The control cabinet of a welding positioner needs its door, to IP54; 120 a year. Take the middle of the cabinet's front as zero.

The front is 520 x 460 mm. A 30 mm lip all round leaves an opening of 460 x 400. The door closes 1 mm in front of the lip on a glued hollow seal, 10 mm wide and 9 high, squeezed by 1 mm. Two weld-on hinges, 10 mm in diameter, have their axis 253.3 mm to one side.

The door carries a lamp, a reset button and an emergency stop with a 40 mm head, all for standard 22.3 mm holes. It also carries a quarter-turn lock with a 19 mm barrel, whose tongue reaches 42 mm from its centre and must catch behind the lip. The door gets leaned on and knocked, and the stop must be easy to hit with a glove.

A flat sheet would bow between hinges and lock and let the seal gape. So the door is a shallow pan: 2 mm DC01 with four bent flanges, laser-cut with all its holes before bending.

It is 496 x 436 mm and overlaps the opening by 18 mm on every side, enough for the 10 mm seal inside the flange. The hinge barrels still fit beside its edge. The pan is 9 mm deep. With the 1 mm gap and less the sheet, that leaves 8 mm for the 9 mm seal, which gives the squeeze asked for.

The lock's 19.4 mm hole is at +200 on the centreline. Its barrel clears the lip's edge at 230, and its tongue reaches 12 mm behind it. The emergency stop at (50, -20) is 110 mm from the reset button, so a glove meets only one of them. The lamp sits above both, at (0, 55).

The part in CadQuery (millimetres):

```python
"""Door."""

import cadquery as cq

SHEET_T, SHEET_R, SEAM = 2, 2, 0.2
DOOR_W = 496
DOOR_H = 436
DOOR_D = 9
LOCK_X = 200
LOCK_D = 19
PANEL_HOLE = 22.3  # IEC 60947-5-1 control devices
LAMP_AT, RESET_AT, STOP_AT = (0, 55), (-60, -20), (50, -20)
HOLE_PLAY = 0.4


def flange(turn, reach, width, depth, wider=0):
    """A square bend and its leg, down from the edge of a sheet whose top is z = 0; the edge lies at reach along x, turned about z."""
    outer = SHEET_R + SHEET_T
    quadrant = (
        cq.Workplane("XY")
        .box(outer, width, outer, centered=(False, True, False))
        .translate((reach, 0, -outer))
    )
    leg = (
        cq.Workplane("XY")
        .box(SHEET_T, width + 2 * wider, depth - outer, centered=(False, True, False))
        .translate((reach + SHEET_R, 0, -depth))
    )
    return (
        cq.Workplane("XZ", origin=(reach, 0, -outer))
        .circle(outer)
        .circle(SHEET_R)
        .extrude(width / 2, both=True)
        .intersect(quadrant)
        .union(leg)
        .rotate((0, 0, 0), (0, 0, 1), turn)
    )


def pan(length, width, depth):
    """A sheet with four flanges; its outer face is z = 0."""
    flat_l, flat_w = length - 2 * (SHEET_R + SHEET_T), width - 2 * (SHEET_R + SHEET_T)
    folded = (
        cq.Workplane("XY")
        .box(flat_l, flat_w, SHEET_T, centered=(True, True, False))
        .translate((0, 0, -SHEET_T))
    )
    for turn in (0, 180):
        folded = folded.union(flange(turn, flat_l / 2, flat_w, depth, SHEET_R - SEAM))
        folded = folded.union(flange(turn + 90, flat_w / 2, flat_l, depth, SHEET_R - SEAM))
    return folded


door = (
    pan(DOOR_W, DOOR_H, DOOR_D)
    .faces(">Z")
    .workplane(origin=(0, 0, 0))
    .pushPoints([LAMP_AT, RESET_AT, STOP_AT])
    .hole(PANEL_HOLE)
    .faces(">Z")
    .workplane(origin=(0, 0, 0))
    .pushPoints([(LOCK_X, 0)])
    .hole(LOCK_D + HOLE_PLAY)
)

result = door
```
